A servo's circuit board lies in the lowest layer of its case, and this part closes that layer. Depths are taken downwards from the seam with the middle case, positions from the body centre.

- Outline 40.16 × 20.16 mm; the case above is 38.16 × 18.16 mm inside, less a block round each screw and a ring round the motor, which joins the side walls from x = 3.2 mm on.
- Board 15.4 mm wide between x = ±14.2 mm, with ends 8 mm wide that reach x = −17.4 and 17.8 mm; underside 1.2 mm down; screw heads beneath it reach 2.6 mm down.
- The motor, 17 mm across at x = 9.62, reaches 0.1 mm below the seam.
- Four screws, 2 × 30 mm, heads 3.8 × 1.66 mm, at (±17.7, ±7.7). They clamp the whole case and must enter a part that starts 21.8 mm above the seam by at least 5 mm.
- A lead's soft neck, 6 × 3.4 mm, is centred on the seam at the −x end, with a collar of 7.8 × 4 × 0.9 mm inside the wall.
- No more than 7 mm deep in all.
- Dust must stay out. Yearly need: 20,000.

A shallow insulating tray with lips and screw seats is plain moulding work, in PA6-GF30 so that the corners stand the screws' clamping.

It is 4 mm deep with a 1 mm floor, which leaves 0.4 mm under the board's screw heads. The case screws' heads sit in open corner recesses 2.84 mm below the seam, so a 30 mm screw enters the top part by about 5.4 mm. The heads stand 0.5 mm below the floor and become the servo's feet.

The corner blocks would touch the motor's end, so they are relieved 0.6 mm deep on a 17.4 mm circle. Six lips rise 0.8 mm into the case above with 0.1 mm of play: enough to place the cover. They make dust turn a corner along only 35 mm of the seam's 118 mm; the rest relies on its flat faces, clamped by the four screws.

Half the lead's notch is cut in the end wall, with a pocket behind it that traps the collar. The whole notch is 3 mm high, so it squeezes the neck by 0.4 mm and closes round it.

The model, in CadQuery:

```python
"""Bottom cover. Its underside is at z = 0 and the seam at z = 4, with the lips above.

BOTTOM_Z and CASE_Z are heights above the table on which the screws' heads stand.
"""

import cadquery as cq

LENGTH, WIDTH, CORNER_R = 40.16, 20.16, 1.3
WALL = 1.0
DRAFT, INNER_DRAFT = 1.0, 0.5
BOTTOM_Z = 0.5
CASE_Z = 4.5
LIP_PLAY, LIP_T, LIP_H = 0.1, 0.85, 0.8  # locating lips at the seams
LIP_X, LIP_Y = LENGTH / 2 - WALL - LIP_PLAY, WIDTH / 2 - WALL - LIP_PLAY
END_LIP = (4.1, 5.3)  # from and to, either side of the middle
SCREW_X, SCREW_Y = 17.7, 7.7
SCREW_HEAD_H = 1.66
SCREW_CLEAR = 2.3
CORNER_BOSS_R = 2.1
SCREWS = [(i * SCREW_X, j * SCREW_Y) for i in (-1, 1) for j in (-1, 1)]
MOTOR_PINION, FIRST_WHEEL = (0.3, 10, 0.35), (0.3, 48, -0.35)
THIRD_PINION, OUTPUT_WHEEL = (0.4, 12, 0.5), (0.4, 43, -0.5)  # module, teeth, profile shift; these gears set the motor's place


def centres(pinion, wheel):
    return pinion[0] * (pinion[1] + wheel[1]) / 2


OUTPUT_X = 10 - LENGTH / 2
CENTRE_X = OUTPUT_X + centres(THIRD_PINION, OUTPUT_WHEEL)
MOTOR_X = CENTRE_X + centres(MOTOR_PINION, FIRST_WHEEL)
BREAK = 0.15
SIDE_LIP = (5.0, 15.0)
MOTOR_D = 17
FLOOR_T, BOTTOM_WALL, RECESS, BOTTOM_EDGE_R = 1.0, 1.3, 4.4, 0.4
MOTOR_RELIEF_D, MOTOR_RELIEF_DEPTH = MOTOR_D + 0.4, 0.6  # the corner blocks clear the end of the motor's can
NECK_W = 6.0
NECK_H = 3.0
COLLAR_W = 7.8
COLLAR_H = 4.0
KEEPER_L = 0.9
INSIDE_SCREWS = cq.selectors.BoxSelector((-SCREW_X, -SCREW_Y, -1), (SCREW_X, SCREW_Y, 1))


def corner_blocks(sketch, r, reach, mode="a"):
    """A block round each case screw: r beyond it towards the inside, out to reach beyond it at the walls."""
    shift = (reach - r) / 2
    return (
        sketch.push([(i * (SCREW_X + shift), j * (SCREW_Y + shift)) for i in (-1, 1) for j in (-1, 1)])
        .rect(r + reach, r + reach, mode=mode)
        .reset()
        .vertices(INSIDE_SCREWS)
        .fillet(r - 0.1)
        .reset()
    )


def case_room(inset, block_r):
    """The room inside the case's walls, less a block at each corner."""
    room = cq.Sketch().rect(LENGTH - 2 * inset, WIDTH - 2 * inset)
    return corner_blocks(room, block_r, 3, mode="s")


def lips():
    """Lips that enter the next piece of the case, along the sides and at the ends."""
    y, x = LIP_Y - LIP_T / 2, LIP_X - LIP_T / 2
    end_y = (END_LIP[0] + END_LIP[1]) / 2
    return (
        cq.Sketch()
        .push([(-SIDE_LIP[1] / 2, -y), (-SIDE_LIP[1] / 2, y)])
        .rect(SIDE_LIP[1], LIP_T)
        .reset()
        .push([(i * x, j * end_y) for i in (-1, 1) for j in (-1, 1)])
        .rect(LIP_T, END_LIP[1] - END_LIP[0])
        .reset()
    )


seam, seat = CASE_Z - BOTTOM_Z, SCREW_HEAD_H - BOTTOM_Z
at_seam = (0, 0, seam)

outline = cq.Sketch().rect(LENGTH, WIDTH).vertices().fillet(CORNER_R).reset()
cover = (
    cq.Workplane("XY", origin=at_seam)
    .placeSketch(outline)
    .extrude(-seam, taper=DRAFT)
    .faces("<Z")
    .edges()
    .fillet(BOTTOM_EDGE_R)
    .faces(">Z")
    .edges()
    .chamfer(BREAK)
)

# a recess at each corner for the screw's head
recesses = corner_blocks(cq.Sketch(), RECESS - (WIDTH / 2 - SCREW_Y), 3)
cover = cover.cut(cq.Workplane("XY").placeSketch(recesses).extrude(seat))

# room and lips
room = (
    cq.Workplane("XY", origin=at_seam)
    .placeSketch(case_room(BOTTOM_WALL, CORNER_BOSS_R + 0.9))
    .extrude(FLOOR_T - seam, taper=INNER_DRAFT)
)
motor_relief = (
    cq.Workplane("XY", origin=(MOTOR_X, 0, seam))
    .circle(MOTOR_RELIEF_D / 2)
    .extrude(-MOTOR_RELIEF_DEPTH, taper=DRAFT)
)
cover = (
    cover.cut(room)
    .cut(motor_relief)
    .union(cq.Workplane("XY", origin=at_seam).placeSketch(lips()).extrude(FLOOR_T - seam))
    .union(cq.Workplane("XY", origin=at_seam).placeSketch(lips()).extrude(LIP_H, taper=5))
)

screw_holes = (
    cq.Workplane("XY", origin=(0, 0, seat))
    .pushPoints(SCREWS)
    .circle(SCREW_CLEAR / 2)
    .extrude(seam - seat)
)
# the notch for the strain relief, centred on the seam
lead_notch = cq.Workplane("XY", origin=(-LENGTH / 2 + WALL / 2, 0, seam)).box(WALL + 1.6, NECK_W, NECK_H)
collar_slot = cq.Workplane("XY", origin=(-LENGTH / 2 + WALL, 0, seam)).box(
    KEEPER_L + 0.1, COLLAR_W + 0.2, COLLAR_H + 0.2, centered=(False, True, True)
)
cover = cover.cut(screw_holes).cut(lead_notch).cut(collar_slot)

result = cover
```
